This inner frame of a fibre plug latches in the adapter and guides a sprung ferrule. Sizes are in mm; z runs back from its nose.

- Adapter: frame 5.4 to 5.6 wide, 6.6 to 6.8 over two side catches with rear faces at z 5.4; nose opening 4.8 across, 5.5 deep.
- Ferrule: 2.5 across, in a collar 4.2 across and 3 long that rests at z 6.2 and slides back 1. Two collar notches, 1.5 wide with roots 1.6 off axis, must limit turning to 1 degree.
- Behind it: a 4 mm spring, up to 11.3 N, held by an end piece 4.4 across. Its two barbs, 2 high and 5.4 across, lie at z 16 to 17.5.
- Outer sleeve: bore 5.59 square, corner radii 1.67 on the key side, 0.67 opposite; side windows 4.1 high from z 3.5 to 11.0. It pulls with 20 N, and pushes after sliding 1.6 forward.
- Damp air, V-0, 1,650,000 a year.

The adapter leaves a nose wall of (5.45 - 4.8) / 2 = 0.33 mm. A glass-filled plastic fills that poorly, so I take unfilled PA6 V0, injection-moulded with bores cored from both ends.

PA6 swells in damp air. At 2% the 5.45 mm body becomes 5.56 and the 6.65 mm ridges 6.78, still inside both the adapter's limits and the sleeve.

Ridges at z 3.5 to 5.4 serve the adapter's hooks and the sleeve's pull. Lugs ending at z 9.4 meet the window's rear edge after its 1.6 mm slide.

A wall from z 5.5 to 6.2, with a 3 mm hole, seats the collar. Behind it two flat-sided ribs, 1.46 mm wide, fill the collar's notches and hold it within about 0.6 degrees.

From z 10 back, slits 3.2 mm wide at top and bottom let the side walls spring over the barbs, which drop into windows 2.2 mm high. At 11.3 N the windows' edges bear about 7 MPa.

The model, in CadQuery:

```python
"""Plug frame."""

from math import radians, tan
import cadquery as cq

DRAFT = 0.5
PLAY = 0.1
FRAME_W, FRAME_H = 5.45, 5.45  # with 2% of swell the frame keeps to the standard, and every fit on it stays free
TOP_R, LOW_R = 1.6, 0.6  # the unlike corners key the frame in the grip
NOSE_BORE, NOSE_DEPTH = 4.8, 5.5  # takes the adapter's sleeve holder
FRAME_L, WALL_BORE, SEAT_Z, REAR_BORE = 19, 3, 6.2, 4.4
RIDGE_W, RIDGE_H, RIDGE_Z, CATCH_Z = 6.65, 4, 3.5, 5.4  # the adapter's hooks drop in behind CATCH_Z
LUG_Z, LUG_END = 7.8, 9.4
SLIT_W, SLIT_Z = 3.2, 10
BARB_H = 2
BARB_Z = 16
BARB_END = 17.5
LAND = 0.4
GRIP_H = 7.35
CHAMFER = 0.15
NOTCH_ROOT = 1.6
SPLINE_W, SPLINE_Z = 1.46, 8.2  # flat-flanked ribs in the notches hold the slanted tip within 0.6 degrees
SPLINE_TIP, SPLINE_END = 0.8, 8.8  # their lead-in ends short of the spring


def turned(*corners):
    """A round body about z from the (diameter, z) corners of its half section."""
    return (
        cq.Workplane("XZ")
        .polyline([(d / 2, z) for d, z in corners])
        .close()
        .revolve(360, (0, 0, 0), (0, 1, 0))
    )


def both_sides(height, *corners):
    """A prism of that height along y from its (width, z) corners, at +x and at -x."""
    return (
        cq.Workplane("XZ")
        .polyline([(w / 2, z) for w, z in corners])
        .close()
        .extrude(height / 2, both=True)
        .mirror("YZ", union=True)
    )


def widened(size, length):
    """A size after that length of draft on both sides."""
    return size + 2 * length * tan(radians(DRAFT))


def frame_bore():
    mouth, crest = widened(REAR_BORE, FRAME_L - SEAT_Z), NOTCH_ROOT + PLAY
    flank = [(SPLINE_W / 2, SEAT_Z), (SPLINE_W / 2, SPLINE_Z), (SPLINE_TIP / 2, SPLINE_END)]
    bore = turned((0, 0), (NOSE_BORE, 0), (NOSE_BORE, NOSE_DEPTH), (WALL_BORE, NOSE_DEPTH), (WALL_BORE, SEAT_Z),
                  (REAR_BORE, SEAT_Z), (mouth, FRAME_L - LAND), (mouth + 2 * CHAMFER, FRAME_L), (0, FRAME_L))
    for x in (crest, -crest - REAR_BORE):  # ribs keep the flange from turning
        rib = (
            cq.Workplane("YZ", origin=(x, 0, 0))
            .polyline(flank + [(-y, z) for y, z in reversed(flank)])
            .close()
            .extrude(REAR_BORE)
        )
        bore = bore.cut(rib)
    # slits let the sides spring over the barbs
    slits = (
        cq.Workplane("XY", origin=(0, 0, SLIT_Z))
        .rect(SLIT_W, GRIP_H)
        .extrude(FRAME_L - SLIT_Z, taper=-DRAFT)
    )
    return bore.union(slits)


frame = (
    cq.Workplane("XY")
    .box(FRAME_W, FRAME_H, FRAME_L, centered=(True, True, False))
    .edges("|Z and >Y").fillet(TOP_R)
    .edges("|Z and <Y").fillet(LOW_R)
)

# ridges: the grip draws the plug out by them
ridges = cq.Workplane("XY", origin=(0, 0, (RIDGE_Z + CATCH_Z) / 2)).box(RIDGE_W, RIDGE_H, CATCH_Z - RIDGE_Z)

# lugs: the grip pushes the plug in by them
lugs = both_sides(RIDGE_H, (0, LUG_Z), (FRAME_W, LUG_Z), (RIDGE_W, LUG_END - LAND), (RIDGE_W, LUG_END), (0, LUG_END))

# windows for the barbs
windows = (
    cq.Workplane("XY", origin=(0, 0, (BARB_Z - PLAY + BARB_END) / 2))
    .box(FRAME_W, BARB_H + 2 * PLAY, BARB_END - BARB_Z + PLAY)
)

result = frame.union(ridges).union(lugs).cut(frame_bore()).cut(windows)
```
